- Carries the upper end of a hanging lead screw, and the deck of its motor.
- Datum: the screw's axis, and the underside of its lower bearing (mm).
- Bearings: two 608 (22 outside, 7 wide) with a 1.2 shim between, and a wave spring 1.6 high on top that presses with 80 N. The deck's flat underside closes the stack at 16.8.
- The screw's 12 mm collar turns just below the bearings.
- Front plate: flat face 31 in front of the axis. M4 threads, 8.5 deep, at x ±23, height 10.3; 3 mm dowels at x ±23, height 2.8, standing out 5.
- Deck screws: M3 at ±11.5, ±11.5.
- Thrust: 150 N down, 67 N up.
- Room: the carriage comes up to 8.7 below the datum, and the guide rail, on the plate left of the axis, ends 4.7 below it; a vane passes 16 behind the axis, and its sensor hangs from the deck 17.3 to the left. The chassis's window, through which the block passes, ends 29 to the right.
- 1,000 needed yearly.

The block is a bracket with one accurate bore, so I mill it from aluminium 6061 and anodise it.

The 22 mm bore is 16.8 mm deep, so the deck squeezes the wave spring to its working height. Its floor is 2.2 mm thick round an 18 mm hole, which holds the outer rings and clears the collar. Thrust and spring put 230 N on it: over 22π x 2.2 = 152 mm² that is 1.5 MPa in shear. Upward pull stays under the spring's 80 N, so the bearings never lift.

The thrust acts 31 mm from the plate, a moment of 4.7 N m. The two M4 screws, 12.5 mm above the lower edge, take it with about 190 N each. Ears 13 mm thick let M4 x 20 screws reach 7 mm into the plate. The dowels fix the height and carry the shear.

The back ends 15 mm behind the axis, 1 mm clear of the vane.

CAD program (build123d, mm):

```python
"""Upper block. Dowelled to the front plate. The thrust goes into the floor of its bore, and the wave spring keeps the bearings down on it.
z = 0 is the block's underside, 2.2 below the datum. y runs to the back: the plate's flat face is at y = 12, the screw's axis at y = 43."""

from build123d import *

PITCH = {1.6: 0.35, 3: 0.5, 4: 0.7, 5: 0.8, 6.35: 0.907, 8: 1, 10: 1, 22: 1}
CORE = {1.6: 1.25, 3: 2.5, 4: 3.3, 5: 4.2, 6.35: 5.45, 10: 9, 22: 21}
CLEAR = {1.6: 1.8, 3: 3.4, 4: 4.5}
UP = (0, 0, 1)
FRONT = (0, -1, 0)
UNDER = (Align.CENTER, Align.CENTER, Align.MAX)
PLATE_T = 12
BLIND_M3 = 6
SCREW_Y = 43
BEARING_D = 22
BEARING_W = 7
SHIM_T = 1.2
WAVE_H = 1.6
BEARINGS_L = 2 * BEARING_W + SHIM_T
BLOCK_W, BLOCK_BACK_Y, EAR_W, EAR_T, EAR_X, EAR_R = 32, 58, 54, 13, 23, 3.2
UPPER_Z, UPPER_H, BLOCK_SCREW_Z, DOWEL_Z, DOWEL_D, DOWEL_L = 163, 19, 12.5, 5, 3, 10
DECK_SCREWS = [(x, SCREW_Y + y) for y in (-11.5, 11.5) for x in (-11.5, 11.5)]


def at(x, y, z, out=UP):
    """A place on a face whose normal is out."""
    return Plane((x, y, z), z_dir=out).location


def hole(d, depth, *places):
    with Locations(*places):
        Cylinder(d / 2, depth, align=UNDER, mode=Mode.SUBTRACT)


def tapped(d, depth, *places):
    """A thread of that depth, with room for the tap's lead under it."""
    hole(d, depth, *places)
    hole(CORE[d], depth + 1.6 * PITCH[d], *places)


BLOCK_SCREWS, DOWELS = ([(x, UPPER_Z + z) for x in (-EAR_X, EAR_X)] for z in (BLOCK_SCREW_Z, DOWEL_Z))


def dowel_holes(d, *places):
    hole(d, DOWEL_L / 2 + 0.5, *places)
    hole(DOWEL_D - 0.2, DOWEL_L / 2 + 1.5, *places)


with BuildPart() as upper:
    with BuildSketch() as outline:
        with Locations((0, PLATE_T)):
            Rectangle(EAR_W, EAR_T, align=(Align.CENTER, Align.MIN))
            Rectangle(BLOCK_W, BLOCK_BACK_Y - PLATE_T, align=(Align.CENTER, Align.MIN))
        fillet([v for v in outline.vertices() if abs(v.X) < EAR_X and v.Y > PLATE_T], EAR_R)
    extrude(amount=UPPER_H)
    hole(BEARING_D, BEARINGS_L + WAVE_H, (0, SCREW_Y, UPPER_H))
    hole(BEARING_D - 4, UPPER_H, (0, SCREW_Y, UPPER_H))
    tapped(3, BLIND_M3, *[(x, y, UPPER_H) for x, y in DECK_SCREWS])
    hole(CLEAR[4], EAR_T, *[at(x, PLATE_T, z - UPPER_Z, FRONT) for x, z in BLOCK_SCREWS])
    dowel_holes(DOWEL_D + 0.04, *[at(x, PLATE_T, z - UPPER_Z, FRONT) for x, z in DOWELS])

result = upper.part
```
